On a leaf blower's inlet collar, 252 mm outside, this bracket holds the M8 hinge bolt of a closing flap, 175 mm above the collar's axis, and the safety switch behind it. From the bolt's axis, the flap's arm is 78 mm wide and swings between the bracket's sides, and when fully lifted it must come to rest 33 mm behind and 4 mm above; the switch, 32 × 16 × 20 mm, has two M4 holes 20 mm apart, 27 mm below, with its mounting face 33 mm behind, and its lead leaves on the left through a 10 mm grommet. The hose covers the collar to 4.5 mm behind the bolt and reaches up to 43 mm below it, the flap weighs under 2 kg, all of it stands in the rain, and the yearly need is 1,200.

One folded channel can do all of this: its sides carry the bolt and its back carries the switch. It is laser cut from 3 mm S235 and takes two folds of 3 mm inside radius.

It is 86 mm wide, so there is 80 mm inside and 1 mm on each side of the flap's arm. The back's foot is cut to the collar's 126 mm radius and is welded there.

The sides are notched from 8 mm behind the bolt forward, below 40 mm, to leave the hose free. At the rear the top is cut down to 4 mm above the bolt, and that edge is the lifted flap's stop.

Holes for switch, grommet and bolt are cut in the flat blank, clear of the folds.

The part in CadQuery (millimetres):

```python
"""Hinge bracket."""

import cadquery as cq

WALL = 3
CLEAR = {4: 4.5, 6: 6.6, 8: 9, 10: 11}  # clearance holes
HOSE_D = 254
COLLAR_D = HOSE_D - 2
HINGE_H = 175
HINGE_HOLE = 8.4
BRACKET_W, BRACKET_BACK, BRACKET_FRONT, BRACKET_TOP, BRACKET_FOOT = 86, 36, 34, 17, 54.4
SWITCH_DROP = 27
SWITCH_SCREWS = (-10, 10)
BRACKET_NOTCH = (-8, -40)
FLAP_REST = (-28, 4)  # corner of the cut at the rear top; lifted right up, the flap lies behind it on the back's top edge, past its dead centre
GROMMET_AT, GROMMET_D = (18, -25), 10

height = BRACKET_TOP + BRACKET_FOOT

# folded sheet: a U that opens toward +Z
inside = (
    cq.Workplane("XZ", origin=(0, BRACKET_TOP, 0))
    .center(0, (BRACKET_FRONT - BRACKET_BACK + WALL) / 2)
    .rect(BRACKET_W - 2 * WALL, BRACKET_FRONT + BRACKET_BACK - WALL)
    .extrude(height)
    .edges("|Y and <Z")
    .fillet(WALL)
)
bracket = (
    cq.Workplane("XZ", origin=(0, BRACKET_TOP, 0))
    .center(0, (BRACKET_FRONT - BRACKET_BACK) / 2)
    .rect(BRACKET_W, BRACKET_FRONT + BRACKET_BACK)
    .extrude(height)
    .edges("|Y and <Z")
    .fillet(2 * WALL)
    .cut(inside)
)

# collar and switch screws, through the back
back_cuts = (
    cq.Workplane("XY", origin=(0, 0, -BRACKET_BACK))
    .pushPoints([(0, -HINGE_H)])
    .circle(COLLAR_D / 2)
    .pushPoints([(x, -SWITCH_DROP) for x in SWITCH_SCREWS])
    .circle(CLEAR[4] / 2)
    .extrude(WALL)
)

# hinge hole and outline, through both sides
side_cuts = (
    cq.Workplane("ZY")
    .circle(HINGE_HOLE / 2)
    .moveTo(FLAP_REST[0] - BRACKET_BACK, FLAP_REST[1])
    .rect(BRACKET_BACK, BRACKET_TOP, centered=False)
    # room for the hose and its clamp
    .moveTo(BRACKET_NOTCH[0], BRACKET_NOTCH[1] - BRACKET_FOOT)
    .rect(2 * BRACKET_FRONT, BRACKET_FOOT, centered=False)
    .polyline([(10, BRACKET_TOP), (BRACKET_FRONT, -10), (BRACKET_FRONT, BRACKET_TOP)])
    .close()
    .extrude(BRACKET_W, both=True)
)

# grommet hole, in one side only
grommet_hole = (
    cq.Workplane("YZ", origin=(-BRACKET_W / 2, GROMMET_AT[1], -GROMMET_AT[0]))
    .circle(GROMMET_D / 2)
    .extrude(WALL)
)

result = bracket.cut(back_cuts).cut(side_cuts).cut(grommet_hole)
```
